A drone's 60 g battery pack lies crosswise on two supports; this is the front one. It also anchors the strap, 12 mm wide and 1.2 mm thick, which runs fore and aft under the pack.

Datum: the middle of the part's underside. It rests on the arms of a saddle, which have two pegs, 2 mm thick and 1.4 mm high, at 11 mm to each side. M2 screws, 8 mm long with button heads 3.5 mm across and 1.1 mm high, go down at 18.03 mm to each side. They pass 4.6 mm of other parts and then need about 2 mm of thread. The pack's underside must lie 4.8 mm above the datum, and no screw head may touch it, since packs burn when pierced. A live circuit board lies 3 mm below and the strap must not rub on it. The body of the saddle starts 3.2 mm behind the datum.

Up to 5 g, dry, 50 a year.

The strap has to pass between pack and board, so the bar gets a slot of 12.8 × 1.8 mm. A 0.8 mm floor under it keeps the strap off the board. Above it, 2.2 mm of material carry the pack: 0.06 × 49 = 3 N in the middle of a 12.8 mm span, 5.6 mm wide, gives about 2 MPa. PA12 printed from powder, lying flat, is plenty, and the loose powder is blown out of the slot.

Only the middle rises to the pack, as a crown 14 mm wide. The ends drop to 2.7 mm, and the screw heads sink in 1.5 mm deep counterbores. The heads' tops end 2.5 mm below the pack. With 1.2 mm left under a head, the 8 mm screw has 8 − 1.2 − 4.6 = 2.2 mm for the thread.

Two blind holes, 2.4 mm wide and 1.8 mm deep, drop over the pegs with play and place the bar before the screws go in.

CAD program (CadQuery, mm):

```python
"""Battery bar. Origin: the middle of its underside."""

import math
import cadquery as cq

M2_CLEAR = 2.2
HEAD_ROOM = 4  # counterbore for a button head
PLATE_FILLET = 1.2
STACK_PITCH = 25.5
STACK_R = STACK_PITCH / math.sqrt(2)
BAR_W, BAR_T, BAR_END_R, BAR_RISE, BAR_CROWN, BAR_HEEL, BAR_SINK = 5.6, 2.7, 3.6, 2.1, 7, 13, 1.5
BAR_LUG_AT, BAR_LUG_R = (15, -1.4), 3
PEG_X, PEG_D, PEG_H, PEG_PLAY = 11, 2, 1.4, 0.4  # two pegs set the bar on the saddle
STRAP_SLOT, SLOT_FLOOR = (12.8, 1.8), 0.8  # the floor keeps the strap off the speed controller


def mirrored(half):
    """A whole outline from its +x half, which starts and ends on the centre line."""
    return [*half[1:-1], *((-x, y) for x, y in reversed(half[1:-1]))]


def on_cross(radius):
    return [(radius, 0), (-radius, 0), (0, radius), (0, -radius)]


STACK_SCREWS = on_cross(STACK_R)  # left, right, rear, front

end = STACK_R + BAR_END_R
side = [(0, 0), (end, 0), (end, BAR_T), (BAR_HEEL, BAR_T), (BAR_CROWN, BAR_T + BAR_RISE), (0, BAR_T + BAR_RISE)]

ends = cq.Workplane("XY").pushPoints(STACK_SCREWS[:2]).circle(BAR_END_R).extrude(BAR_RISE + BAR_T)
lugs = (
    cq.Workplane("XY")
    .pushPoints([BAR_LUG_AT, (-BAR_LUG_AT[0], BAR_LUG_AT[1])])
    .circle(BAR_LUG_R)
    .extrude(BAR_RISE + BAR_T)
)
plan = (
    cq.Workplane("XY")
    .box(2 * STACK_R, BAR_W, BAR_RISE + BAR_T, centered=(True, True, False))
    .union(ends)
    .union(lugs)
    .edges("|Z")
    .filter(lambda e: abs(e.Center().x) < STACK_R)
    .fillet(PLATE_FILLET)
)

profile = (
    cq.Workplane("XZ")
    .polyline(mirrored(side))
    .close()
    .moveTo(0, SLOT_FLOOR + STRAP_SLOT[1] / 2)
    .rect(*STRAP_SLOT)
    .extrude(BAR_W, both=True)
)

pegs = (
    cq.Workplane("XY")
    .rarray(2 * PEG_X, 1, 2, 1)
    .circle((PEG_D + PEG_PLAY) / 2)
    .extrude(PEG_H + PEG_PLAY)
)

bar = (
    plan.intersect(profile)
    .copyWorkplane(cq.Workplane("XY", origin=(0, 0, BAR_T)))
    .pushPoints(STACK_SCREWS[:2])  # the heads lie below the face, out of the pack's reach
    .cboreHole(M2_CLEAR, HEAD_ROOM, BAR_SINK)
    .cut(pegs)
)

result = bar
```
